Fitters take off this outer panel to reach the broom on a sweeper's right side. Positions are given forward of the rear axle and above the ground.
- It fills an opening in the flank, with a 2 mm gap. The opening's front edge is at 784 mm and its top at 322 mm; its rear edge slopes from 216/322 down to the wheel arch at 154/225. Below, it is open; ahead of it the flank's lower edge is about 200 mm up.
- Its face continues the flank's curved skin, about 448 mm from the machine's middle in front and 458 mm behind, over a soft 10 mm step.
- M6 threads: 228/302 and 767/236 in a liner 3.65 mm under the skin; 188/112 and 584/117 in posts 3.55 mm under it.
- The rear tyre has a radius of 146 mm, with its axle 146 mm up. The flank's arch has a radius of 173 mm.
- The machine passes over 30 mm humps.
- Sun, knocks, washing; 300 a year.

At 300 a year a curved panel some 630 mm long does not repay an injection mould. ABS sheet is vacuum-formed on a one-sided tool and trimmed on a router. Paint shields it from the sun.

The wall is 3.5 mm. It lies against the liner and the posts with its face flush with the flank, and it gives under a knock where steel would stay dented.

The outline keeps 1 mm inside the opening's nominal line, which is half the gap. At the rear it takes up the 173 mm arch, so the tyre has 27 mm of room. The lower edge is 79 mm above the ground, well over any hump, and rises to about 200 mm at the front, where it meets the flank's.

Four 6.6 mm holes, drilled square to the skin in a jig, take the M6 screws. Two hold the front and the upper rear corner to the liner and two tie the lower edge to the frame, where the panel would otherwise flap.

The part in build123d (millimetres):

```python
"""Lower panel right, drawn where it sits on the sweeper. x: to the sweeper's left, -y: ahead, z: up; origin on the ground under the rear axle."""

import math
from functools import cache
from build123d import *

def tan(angle):
    return math.tan(math.radians(angle))


ROW = 50  # the rows below stand at this step: heights from z = 0, lengths from y = NOSE_ROW
NOSE_ROW = -1200
HALF_WIDTH = (441, 443, 446, 450, 453, 455, 455, 455, 455, 455, 452, 448, 442, 434, 425, 416, 406, 395, 383, 370, 356, 341, 325)
FRONT_LINE = (-1125,) * 9 + (-1120, -1110, -1101, -1088, -1071, -1051, -1027, -999, -968, -934, -897, -858, -817, -774)
REAR_LINE = (340, 340, 340, 341, 343, 346, 348, 348, 348, 348, 348, 346, 342, 338, 335, 331, 326, 320, 312, 302, 290, 276, 260)
ROOF_LINE = (960, 969, 978, 986, 994, 1001, 1008, 1014, 1019, 1024, 1028, 1031, 1033, 1035, 1036, 1037, 1038, 1038, 1038, 1038, 1037, 1035, 1033, 1030, 1026, 1021, 1016, 1011, 1005, 999, 992, 985, 977)
CHIN_LINE = (258, 258, 258, 258, 258, 258, 257, 243, 216, 166, 116, 76, 36, 0, -20, -20, -20)  # the edge that rolls under
WAIST_Y, WAIST_R_FRONT, WAIST_R_REAR = -520, 5000, 5800  # the flanks are barrelled in plan
CROWN_R_FRONT, CROWN_R_REAR, CROWN_R_ROOF = 1900, 2600, 1450
CORNER_FRONT, CORNER_REAR, CORNER_ROOF = (125, 160), (85, 140), 115  # how far the rounding reaches: across, along; down
CORNER_FULLNESS = 2.4
CHIN_TUCK, CHIN_REACH = 28, 60
HAUNCH_Y, HAUNCH_Z, HAUNCH_A, HAUNCH_B, HAUNCH_STEP, HAUNCH_BLEND = 340, -100, 785, 705, 10, 42  # the raised rear quarter
ARCH_R = 173
FLARE_R = 246
FLARE_STEP = 8
SHELL_T = 3.5
SEAM = 2
LED_HOLE = 10
LOFT_WAIST = 674
BAND_SLOPE, BAND_TOP, BAND_FOOT = 23.4, 1072, 1007  # the light band's edges, by their heights over the rear axle
FLANK_STEP_Y = -560
TAIL_SEAM_Y = 187
SHOULDER_Z = 880
FASCIA_SEAM_Y, FASCIA_SEAM_LEAN, CHIN_Z = -969, 10.3, 260
SILL_Z = 79
TAIL_FOOT_Z = 188
LOWER_PANEL = ((-125, 180, 0), (-216, 322, 36), (-784, 322, 52), (-784, 60, 0), (-125, 60, 0))
UPPER_SCREWS = ((135, 769), (-128, 769), (-626, 620), (-806, 392), (-575, 391), (-339, 391), (-104, 393), (133, 479), (151, 617))  # y, z
STAY_SCREW, LOWER_SCREWS = (-375, 769), ((-228, 302), (-767, 236))
SILL_SCREWS = ((-188, 112), (-584, 117))
HOOD_SCREW, TAIL_SCREW = (-873, 728), (208, 214)
FLANK_SONARS, FRONT_SONARS, FRONT_SONAR_Z = ((-853, 506), (143, 428)), (148, 358), 503
SCOOP_Z = 420
SCOOP_FLOOR_Y = -1110
SCOOP_CROWN_R = 2000
SCOOP_LEAN = 3
PORT_X = 205
TAIL_LAMP_Z = (890, 942)
SONAR_D = 20
LEAD_HOLE = 20
BEZEL_HOLE = 25
STOP_BUTTON_Y, FILLER_Y = -51, 120
CAMERA_Y = -938
CAMERA_Z = 922
CAMERA_LEAN = 12
SHOULDER_POD = (362, -390, 960)
BROW_CAMERA_Z = 972
INDICATOR_LEAD_X, SIDE_LEAD_Y, TAIL_LEAD_X = 300, -780, 230  # where the lamps' leads go in
CLEAR = {3: 3.4, 4: 4.5, 5: 5.5, 6: 6.6, 8: 9, 10: 11}  # clearance holes; tapped holes stand at the thread's diameter
WALL_X = 312
WHEEL_R = 146


def along(row, at):
    """The fair curve that a row of sizes steers."""
    s = min(max(at / ROW, 1), len(row) - 2.000001)
    k, t = int(s), s % 1
    a, b, c, d = row[k - 1:k + 3]
    return (a * (1 - t) ** 3 + b * (3 * t ** 3 - 6 * t * t + 4) + c * (3 * t * (1 + t - t * t) + 1) + d * t ** 3) / 6


def ease(t):
    t = min(max(t, 0), 1)
    return t * t * (3 - 2 * t)


def outside(x, y, z):
    """Over 0 outside the body, under 0 inside: flanks, nose, tail and roof, rounded into each other."""
    tuck = CHIN_TUCK * ease((along(CHIN_LINE, y - NOSE_ROW) - z) / CHIN_REACH + 0.5)
    haunch = (abs((y - HAUNCH_Y) / HAUNCH_A) ** 2.4 + abs((z - HAUNCH_Z) / HAUNCH_B) ** 2.4) ** (1 / 2.4)
    relief = HAUNCH_STEP * ease((1 - haunch) * HAUNCH_B / HAUNCH_BLEND + 1)
    relief += FLARE_STEP * ease((FLARE_R - math.hypot(y, z - WHEEL_R)) / (FLARE_R - ARCH_R))
    barrel = (y - WAIST_Y) ** 2 / (2 * (WAIST_R_FRONT if y < WAIST_Y else WAIST_R_REAR))
    across = CORNER_FRONT[0] + (CORNER_REAR[0] - CORNER_FRONT[0]) * ease((y - WAIST_Y) / 900)
    faces = ((abs(x) - along(HALF_WIDTH, z) + barrel - relief + tuck) / across,
             (along(FRONT_LINE, z) + x * x / (2 * CROWN_R_FRONT) + tuck - y) / CORNER_FRONT[1],
             (y - along(REAR_LINE, z) + x * x / (2 * CROWN_R_REAR)) / CORNER_REAR[1],
             (z - along(ROOF_LINE, y - NOSE_ROW) + x * x / (2 * CROWN_R_ROOF)) / CORNER_ROOF)
    return sum(max(1 + f, 0) ** CORNER_FULLNESS for f in faces) ** (1 / CORNER_FULLNESS) - 1


def on_skin(start, way, reach=900):
    """Where a line from inside leaves the body, and the outward normal there."""
    (x, y, z), (u, v, w), near, far = start, Vector(way).normalized(), 0, reach
    for _ in range(21):
        s = (near + far) / 2
        near, far = (near, s) if outside(x + u * s, y + v * s, z + w * s) > 0 else (s, far)
    x, y, z = x + u * s, y + v * s, z + w * s
    return Vector(x, y, z), Vector(*(outside(x + a, y + b, z + c) - outside(x - a, y - b, z - c) for a, b, c in ((0.1, 0, 0), (0, 0.1, 0), (0, 0, 0.1)))).normalized()


def on_side(y, z, side=1):
    return on_skin((0, y, z), (side, 0, 0))


def on_front(x, z):
    return on_skin((x, WAIST_Y, z), (0, -1, 0))


def on_rear(x, z):
    return on_skin((x, -200, z), (0, 1, 0))


def on_top(x, y):
    return on_skin((x, y, LOFT_WAIST), (0, 0, 1))


def seat(spot, depth=0.0, toward=None):
    """A place on the skin with z along the normal, so deep under it."""
    point, normal = spot
    toward = Vector(toward) if toward else Vector(0, 0, 1).cross(normal) if abs(normal.Z) < 0.9 else Vector(1, 0, 0)
    return Location(Plane(point - normal * depth, x_dir=toward - normal * toward.dot(normal), z_dir=normal))


@cache
def side_rows():
    rows = []
    for z in range(SILL_Z - 21, 950, 14):
        front = -1000 + 520 * max((z - 610) / 340, 0) ** 2
        rows.append([on_side(front + (TAIL_SEAM_Y + 48 - front) * k / 80, z) for k in range(81)])
    return rows


@cache
def side_wall(outer, inner=None, relief=0.0):
    """The left side between two depths under the skin; without the second, solid. relief sinks its face where fascia and tail lie on it."""
    def rows(depth, sunk=0.0):
        ends = [[p - Vector(depth / n.X, 0, 0) for p, n in side_rows()[k]] for k in (0, -1)]
        lips = lambda p: ease((fascia_seam(p.Z, 70)[0] - p.Y) / 60) + ease((p.Y - TAIL_SEAM_Y + 60) / 50)
        return [ends[0], *([p - n * (depth + sunk * lips(p)) for p, n in row] for row in side_rows()[1:-1]), ends[1]]

    back = rows(inner) if inner is not None else [[Vector(WALL_X - 100, p.Y, p.Z) for p in row] for row in rows(outer)]
    spline = lambda row: Edge.make_spline(row, parameters=list(range(len(row))))
    return Solid.make_loft([Wire([spline(a), Edge.make_line(a[-1], b[-1]), spline(b[::-1]), Edge.make_line(b[0], a[0])]) for a, b in zip(rows(outer, relief), back)])


def outline(corners):
    """A flat face from corners (u, v) or (u, v, radius)."""
    face = Face(Wire.make_polygon([c[:2] for c in corners]))
    for corner in corners:
        if len(corner) > 2 and corner[2]:
            face = face.fillet_2d(corner[2], [face.vertices().sort_by_distance((*corner[:2], 0))[0]])
    return face if face.normal_at().Z > 0 else -face


def grown(face, by):
    return Face(face.outer_wire().offset_2d(by, kind=Kind.INTERSECTION)) if by else face


def through(plane, sketch, start, end):
    """The prism of a flat shape, from start to end along the plane's normal."""
    return Solid.extrude(plane.offset(start) * sketch.face(), plane.z_dir * (end - start))


def band_z(y, edge=BAND_TOP):
    return edge + y * tan(BAND_SLOPE)


def fascia_seam(z, gap=0.0):
    return FASCIA_SEAM_Y + gap + (z - CHIN_Z) * tan(FASCIA_SEAM_LEAN), z


def band_meets_seam(edge, gap=0.0):
    return fascia_seam((band_z(FASCIA_SEAM_Y + gap - CHIN_Z * tan(FASCIA_SEAM_LEAN), edge)) / (1 - tan(BAND_SLOPE) * tan(FASCIA_SEAM_LEAN)), gap)


def drilled(holes):
    """Cutters for holes (place, diameter) through a shell."""
    return [place * Solid.make_cylinder(d / 2, 24, Plane.XY.offset(-14)) for place, d in holes]


def trimmed(wall, keep, holes=(), windows=()):
    """A formed wall, trimmed to a prism, with its windows and holes."""
    with BuildPart() as shell:
        add(wall)
        add(keep, mode=Mode.INTERSECT)
        if holes or windows:
            add([*windows, *drilled(holes)], mode=Mode.SUBTRACT)
    return shell.part


def both(places, turn=1):
    """Places on the left side, then their mates on the right; turn -1 mirrors their y in place of their x."""
    flip = lambda v: Vector(-v.X, v.Y, v.Z)
    return [*places, *(Location(Plane(flip(p.origin), x_dir=flip(p.x_dir) * turn, z_dir=flip(p.z_dir))) for p in map(Plane, places))]


def on_scoop(x):
    return Pos(0, SCOOP_FLOOR_Y, SCOOP_Z) * Rot(-SCOOP_LEAN, 0, 0) * Pos(0, SCOOP_CROWN_R, 0) * Rot(0, 0, math.degrees(x / SCOOP_CROWN_R)) * Pos(0, -SCOOP_CROWN_R, 0) * Rot(90, 0, 0)


def spot(place, x=0.0, y=0.0, z=0.0):
    return (place * Pos(x, y, z)).position


def stay_place():
    """The upper panel's one screw that goes on into the frame: its axis lies square to the machine's length."""
    point, normal = on_side(*STAY_SCREW)
    return seat((point, Vector(normal.X, 0, normal.Z).normalized()), toward=(0, 1, 0))


UPPER_AT, LOWER_AT, (HOOD_SCREW_AT, TAIL_SCREW_AT) = ([seat(on_side(y, z)) for y, z in screws] for screws in (UPPER_SCREWS, LOWER_SCREWS, (HOOD_SCREW, TAIL_SCREW)))
STAY_SCREW_AT = stay_place()
SILL_POSTS = [seat(on_side(y, z), SHELL_T + 0.05) for y, z in SILL_SCREWS]
FLANK_SONAR_AT = [seat(on_side(y, z)) for y, z in FLANK_SONARS]
MID_SONAR_AT, BEZEL_AT = (seat(on_front(x, FRONT_SONAR_Z)) for x in FRONT_SONARS)
BAND_MID = (BAND_TOP + BAND_FOOT) / 2
FRONT_LED_AT = [seat(on_skin((x, WAIST_Y, band_z(WAIST_Y, BAND_MID)), (0, -1, -tan(BAND_SLOPE)))) for x in (0, INDICATOR_LEAD_X, -INDICATOR_LEAD_X)]
SIDE_LED_AT = seat(on_side(SIDE_LEAD_Y, band_z(SIDE_LEAD_Y, BAND_MID)))
TAIL_LED_AT = [seat(on_rear(x, sum(TAIL_LAMP_Z) / 2)) for x in (0, TAIL_LEAD_X, -TAIL_LEAD_X)]
CAMERA_AT = Pos(0, CAMERA_Y, CAMERA_Z) * Rot(90 - CAMERA_LEAN, 0, 0)
STOP_BUTTON_AT, FILLER_AT = seat(on_top(0, STOP_BUTTON_Y)), seat(on_top(0, FILLER_Y))
LEAD_HOLES = {"Hood": [seat(on_skin(spot(CAMERA_AT, 0, 8, -150), Plane(CAMERA_AT).z_dir))], "Roof": both([seat(on_side(*SHOULDER_POD[1:]))]),
              "Tail": [seat(on_rear(0, BROW_CAMERA_Z))]}


def sized(places, d):
    return [(place, d) for place in places]


def shell_holes(name):
    """The drilled holes of a shell: place and diameter."""
    screws = {"Upper panel": [*UPPER_AT, STAY_SCREW_AT], "Lower panel": [*LOWER_AT, *SILL_POSTS], "Hood": both([HOOD_SCREW_AT]), "Tail": both([TAIL_SCREW_AT])}
    others = {"Flank": sized(FLANK_SONAR_AT, SONAR_D) + [(SIDE_LED_AT, LED_HOLE)],
              "Fascia": sized(both([MID_SONAR_AT]), SONAR_D) + sized(both([BEZEL_AT]), BEZEL_HOLE) + sized(FRONT_LED_AT, LED_HOLE) + sized([on_scoop(x) for x in (PORT_X, -PORT_X)], LEAD_HOLE),
              "Tail": sized(TAIL_LED_AT, LED_HOLE), "Roof": [(STOP_BUTTON_AT, 22.5)], "Roof hatch": [(FILLER_AT, 25)]}
    return sized(screws.get(name, ()), CLEAR[6]) + others.get(name, []) + sized(LEAD_HOLES.get(name, ()), LEAD_HOLE)


def from_side(corners, start=-500, end=500):
    return through(Plane.YZ, outline(corners) if isinstance(corners, list) else corners, start, end)


def side_outline():
    """The whole side, seen from the left: under the band and the shoulder, between the seams, over wheel and brush."""
    chin = [(y, along(CHIN_LINE, y - NOSE_ROW) + 2) for y in range(-680, -950, -30)]
    with BuildSketch() as side:
        with BuildLine():
            edge = Spline((-650, SILL_Z), *chin, fascia_seam(CHIN_Z, SEAM / 2))
            corner, rear, ledge, low = band_meets_seam(BAND_TOP, SEAM / 2), TAIL_SEAM_Y - SEAM / 2, SHOULDER_Z - SEAM / 2, BAND_FOOT - SEAM / 2
            step = [(FLANK_STEP_Y, band_z(FLANK_STEP_Y, height)) for height in (BAND_TOP, low)]  # under the light band
            Polyline(edge @ 1, corner, *step, ((ledge - low) / tan(BAND_SLOPE), ledge), (rear, ledge), (rear, TAIL_FOOT_Z), (0, TAIL_FOOT_Z), (0, SILL_Z), edge @ 0)
        make_face()
        fillet(side.vertices().sort_by_distance((*step[1], 0))[0], 7)
        with Locations((0, WHEEL_R)):
            Circle(ARCH_R, mode=Mode.SUBTRACT)
    return side.sketch.faces().sort_by(SortBy.AREA)[-1]


def lower_panel_outline():
    return (side_outline() & grown(outline(LOWER_PANEL), -SEAM / 2)).face()


@cache
def make_lower_panel_left():
    return trimmed(side_wall(0, SHELL_T), from_side(lower_panel_outline(), 0), shell_holes("Lower panel"))


left = make_lower_panel_left()

with BuildPart() as right:
    add(mirror(left, Plane.YZ, mode=Mode.PRIVATE))

result = right.part
```
